This rotating piece carries a humanoid robot's upper arm on its geared shoulder drive. Ten are needed a year, for indoor use. Heights z run from the drive's mounting face toward the motor.

- Output bearing: inner ring 30 mm bore, z 0 to 10. Only the inner ring may be touched.
- Arm side: the arm's plate bears at z = −9, with four M4 screws on a 25 mm circle at 45°, 135°, 225° and 315°, reaching 6 mm in, and two 4 mm dowels on the same circle at 90° and 270°.
- Gear side: a clamping disc lies at z = 8, with six M3 screws on a 19 mm circle from 0°, and two 3 mm dowels there at 30° and 210°.
- A 5 × 11 × 4 mm ball bearing for the motor shaft lies under the disc, with 0.05 mm end play.
- The fixed plate round the piece has a 49 mm bore, z −8 to 0.
- Load: 54 N m peak torque and 17 N m of tilt.

Everything here is concentric, so the piece is turned from 7075-T6, and the two bearing seats share one axis. A 30 mm spigot fills the output bearing up to z = 8. A land 34 mm across meets the inner ring, and the rest of the flange stays 0.5 mm further back, so that it touches nothing else of the bearing.

The flange is 38 mm across. That covers the 25 mm screw circle and leaves 5.5 mm to the fixed bore.

The dowels can carry the torque without help from friction. On the gear side, 54 N m over 19 mm is 2.8 kN a pin; 4.5 mm deep in the metal, that presses with 210 MPa, which 7075 bears. On the arm side it is 2.2 kN and 135 MPa.

The shaft bearing sits in an 11 mm recess 4.05 mm deep, so the disc shuts it in with the play asked for. An 8 mm hole runs on through the middle. The M3 and M4 holes are blind.

The model, in FreeCAD:

```python
"""Size 17 output flange."""

import math
import FreeCAD as App
import Part
from FreeCAD import Vector

PITCH = {2: 0.4, 2.5: 0.45, 3: 0.5, 4: 0.7, 5: 0.8, 6: 1, 8: 1.25, 10: 1.5}
DRILL_POINT = 0.3  # length of a 118 degree point, in diameters
LEAD_IN = 0.4
Z = Vector(0, 0, 1)


def polar(radius, angle):
    return radius * math.cos(math.radians(angle)), radius * math.sin(math.radians(angle))


def circle_of(diameter, count, first=45):
    return [polar(diameter / 2, first + k * 360 / count) for k in range(count)]


TAIL_OUTSIDE, TAIL_WIDTH = 11, 4
PIN_GRIP = 0.02  # a dowel's hole is reamed so much under its size
END_PLAY = 0.05  # of a ring that is only shut in
CUP_BOSS = 3.5
DISC_SINK = 2
plate, flange_d, output = 8, 38, 25
bore, width = 30, 10
cup, cup_circle = 12, 19
deck = width - DISC_SINK  # where flange and disc meet
tail = deck - TAIL_WIDTH - END_PLAY


def half_section(corners):
    """The sketch of a round piece from (radius, z) corners; a third number chamfers that corner."""
    points, spots = [Vector(c[0], 0, c[1]) for c in corners], []
    for k, corner in enumerate(corners):
        sides = (points[k - 1], points[(k + 1) % len(points)])
        spots += [points[k] + (p - points[k]).normalize() * corner[2] for p in sides] if len(corner) > 2 else [points[k]]
    return Part.Face(Part.makePolygon(spots + spots[:1]))


def turn(corners):
    return half_section(corners).revolve(Vector(0, 0, 0), Z, 360)


def bored(shape, corners, spots, way):
    """Cuts holes of one (radius, depth) profile."""
    tools = []
    for p in spots:
        tool = turn(corners)
        tool.Placement = App.Placement(p, App.Rotation(Z, way))
        tools.append(tool)
    return shape.cut(tools)


def tap(shape, d, reach, mouths, way):
    """Tapped holes for a set of screws."""
    r, pitch = d / 2, PITCH[d]
    core, thread = round(d - pitch, 1) / 2, reach + 2 * pitch
    return bored(shape, [(0, 0), (r, 0), (r, thread), (core, thread), (core, thread + 2 * pitch),
                         (0, thread + 2 * pitch + 2 * DRILL_POINT * core)], mouths, way)


def dowel_seats(shape, d, deep, spots, way):
    """Reamed holes that the dowels are pressed into."""
    r, deep = (d - PIN_GRIP) / 2, deep + 0.2
    core = d / 2 - 0.1
    return bored(shape, [(0, 0), (r, 0), (r, deep), (core, deep), (core, deep + 0.5),
                         (0, deep + 0.5 + 2 * DRILL_POINT * core)], spots, way)


face = -plate - 1
flange = turn([(TAIL_OUTSIDE / 2 - 1.5, face), (flange_d / 2, face, LEAD_IN), (flange_d / 2, -0.5), (bore / 2 + 2, -0.5), (bore / 2 + 2, 0), (bore / 2, 0),
               (bore / 2, deck, LEAD_IN), (TAIL_OUTSIDE / 2, deck), (TAIL_OUTSIDE / 2, tail), (TAIL_OUTSIDE / 2 - 1.5, tail)])
flange = tap(flange, 4, 6, [Vector(u, v, face) for u, v in circle_of(output, 4)], Z)
flange = tap(flange, 3, 12 - (cup + CUP_BOSS - deck), [Vector(u, v, deck) for u, v in circle_of(cup_circle, 6, 0)], -Z)
flange = dowel_seats(flange, 3, 4.5, [Vector(u, v, deck) for u, v in circle_of(cup_circle, 2, 30)], -Z)
flange = dowel_seats(flange, 4, 4, [Vector(u, v, face) for u, v in circle_of(output, 2, 90)], Z)

result = flange
Part.show(result)
```
